A CO2 cylinder screws into this piece from below, and gas leaves it by a hose to make soda water. Heights are from the cylinder valve's face, up positive.

- Cylinder valve: Tr21 x 4 male thread from -19 to -4; face 16.5 mm across with a 7 mm hole. It must seal by hand tightening, and start easily unseen.
- Pressure: 57 bar normally, 115 bar at worst.
- A 3.9 mm pin on the axis moves down 2.6 mm to open the valve. Its 7 mm collar, 1.5 mm thick, must stop at +12. A 3.8 x 1.5 O-ring, put on from above, seals it.
- Mounting deck at +18, with 4.5 mm holes at 10 mm either side of the axis. A 6.2 mm spigot on the deck reaches 1.5 mm down round the pin.
- Hose fitting: M6 stud 7 mm long, flange 12 mm, on a 6 x 1.5 O-ring; axis at +8, square to the line through the deck's two holes, flange 12.4 mm from the centre.
- Gas goes into drinking water.
- 100,000 a year.

At 115 bar the gas pushes the cylinder away with about 2.2 kN over the 15.6 mm seal recess, and users will wear this thread for years. I make it of brass C260, which has practically no lead, turned from 28 mm bar and then milled and drilled for the port and the two M4 holes.

The Tr21 thread takes up 12 mm, and the first 3 mm are a countersink that finds the valve. With 9 mm of full thread, half of it metal, the shear is about 2,200 / 297 = 7.4 MPa. The valve's face lands on brass, so hand force can't crush the seal. An 11 x 2 O-ring sits 1.6 mm deep in a dovetail, which squeezes it 20 % and keeps it in when the cylinder is off.

Above lies a 9 mm chamber whose roof stops the pin's collar. The pin's gland, 6.3 mm across, is open at the top, with a 20° lead-in so that the O-ring isn't cut. The port has a spot face and its own recess, so the fitting seals on rubber and not on its thread.

The part in FreeCAD (millimetres):

```python
"""Connector. Heights run up from its lower end, so the cylinder valve's face is at 18."""

from math import radians, tan
import FreeCAD as App
import Part
from FreeCAD import Vector

TR_D, TR_PITCH, TR_ANGLE, TR_CLEAR, RELIEF_D = 21, 4, 30, 0.25, 22
TR_L, FACE_AT, LEAD_IN = 12, 18, 3  # the thread with its lead-in covers 12 of the valve's 15; the valve's face lands on brass, which sets the O-ring's squeeze
CONNECTOR_D, CONNECTOR_H, CHAMBER_D, CHAMBER_TOP = 28, 36, 9, 30
GUIDE_D = 4
GLAND_D = 6.3
GLAND_AT = 32.5
PORT_AT = 26
PORT_D = 6
PORT_TAP = 9
PORT_FACE = 12.4
PORT_FACE_D = 12.5
PORT_GLAND = 9.6
FIXINGS, FIXING_D, FIXING_CORE, FIXING_TAP, FIXING_DEPTH = [(-10, 0), (10, 0)], 4, 3.3, 8.5, 10.5
GASKET_T = 2
GASKET_RECESS = 14.5
GASKET_FLOOR = 15.6
SQUEEZE = 0.4
RING_GAP = 1.2
RAMP_L = 1
RAMP_ANGLE = 20
RAMP_RISE = RAMP_L * tan(radians(RAMP_ANGLE))
GASKET_SEAT = FACE_AT + GASKET_T - SQUEEZE


def tr_width(r):
    """The width of the Tr21 x 4 ridge at that radius."""
    return TR_PITCH / 2 - 2 * (r - (TR_D - TR_PITCH / 2) / 2) * tan(radians(TR_ANGLE / 2))


def tr_groove(z, crest, turns):
    """The groove in which the cylinder's ridge runs."""
    root = (TR_D - TR_PITCH) / 2 - 2 * TR_CLEAR
    wide, narrow = tr_width(root) / 2, tr_width(crest) / 2
    helix = Part.makeLongHelix(TR_PITCH, turns * TR_PITCH, (root + crest) / 2, 0)
    helix.translate(Vector(0, 0, z))
    profile = Part.makePolygon([
        Vector(root, 0, z - wide), Vector(crest, 0, z - narrow),
        Vector(crest, 0, z + narrow), Vector(root, 0, z + wide),
        Vector(root, 0, z - wide),
    ])
    return Part.Wire(helix).makePipeShell([profile], True, True, 1)


r, minor = CONNECTOR_D / 2, (TR_D - TR_PITCH) / 2
points = [Vector(x, 0, z) for x, z in [
    (minor, LEAD_IN), (minor + LEAD_IN, 0), (r - 0.5, 0), (r, 0.5), (r, CONNECTOR_H),
    (GLAND_D / 2 + RAMP_RISE, CONNECTOR_H), (GLAND_D / 2, CONNECTOR_H - RAMP_L), (GLAND_D / 2, GLAND_AT),
    (GUIDE_D / 2, GLAND_AT), (GUIDE_D / 2, CHAMBER_TOP),
    (CHAMBER_D / 2, CHAMBER_TOP), (CHAMBER_D / 2, GASKET_SEAT),
    (GASKET_FLOOR / 2, GASKET_SEAT), (GASKET_RECESS / 2, FACE_AT),
    (RELIEF_D / 2, FACE_AT), (RELIEF_D / 2, TR_L), (minor, TR_L),
]]
section = Part.Face(Part.makePolygon(points + points[:1]))
connector = section.revolve(Vector(0, 0, 0), Vector(0, 0, 1), 360)

connector = connector.cut(tr_groove(-TR_PITCH / 2, TR_D / 2 + TR_CLEAR, 4))

for d, depth in [(PORT_FACE_D, r - PORT_FACE), (PORT_GLAND, r - PORT_FACE + RING_GAP), (PORT_D, r - PORT_FACE + PORT_TAP)]:
    connector = connector.cut(Part.makeCylinder(d / 2, depth, Vector(0, -r, PORT_AT), Vector(0, 1, 0)))

for x, y in FIXINGS:
    for d, depth in [(FIXING_D, FIXING_TAP), (FIXING_CORE, FIXING_DEPTH)]:
        connector = connector.cut(Part.makeCylinder(d / 2, depth, Vector(x, y, CONNECTOR_H), Vector(0, 0, -1)))

result = connector
Part.show(result)
```
